A wall-mounted power cabinet takes its cables through a 285 x 65 mm opening in its floor, and this removable part closes the opening and carries the cable entries. From the opening's centre, M4 threads sit at 50 and 150 mm to either side, 40 in front and 40 behind; a 3 mm sponge seal round the opening is held at 2 mm by spacers of 8 mm diameter on these screws. Three power cables need M32 entries and one control cable an M20, all snap-in membrane glands, below terminal groups centred at -44, 16, 76 and -92 mm across. The cables are cleated to the wall below, so they don't pull on it. Dusty, splashed plant room, IP54; 3,000 a year.

Nothing here needs a bend: a flat plate covers the opening, and the spacers set the seal's squeeze. I take 2 mm pre-galvanised sheet and laser cut it, so there is no coating step.

The plate is 315 x 95 mm, a 15 mm overlap all round, which gives the sponge its width and puts the screws 7.5 mm inside the edge. Eight 4.5 mm holes take the M4 screws. Corners are rounded to 6 mm.

The gland holes are 0.3 mm over nominal, 32.3 and 20.3, and lie on the centre line. The M32 holes sit at -50, 10 and 70 mm, each 6 mm from the middle of its terminal group, so the cables rise almost straight. At 60 mm pitch, 27.7 mm of sheet remains between them, room for the glands' flanges. The M20 hole is at -105, near the control terminals.

CAD program (OpenSCAD, mm):

```openscad
// Gland plate.

$fn = 96;

entry = [285, 65];
entry_lap = 15;
entry_screws = [for (x = [-150, -50, 50, 150], y = [-40, 40]) [x, y]];
glands = [[20, [-105]], [32, [-50, 10, 70]]];  // ISO metric gland holes, 0.3 over
plate_t = 2;
corner_r = 6;
screw_d = 4.5;
eps = 0.01;

function grown(size, by) = [for (side = size) side + 2 * by];

module rounded_rectangle(size, r) {
    offset(r = r)
        square([size[0] - 2 * r, size[1] - 2 * r], center = true);
}

module hole(d) {
    translate([0, 0, -eps])
        cylinder(d = d, h = plate_t + 2 * eps);
}

difference() {
    linear_extrude(height = plate_t)
        rounded_rectangle(grown(entry, entry_lap), corner_r);

    for (p = entry_screws)
        translate(p)
            hole(screw_d);

    for (gland = glands, x = gland[1])
        translate([x, 0])
            hole(gland[0] + 0.3);
}
```
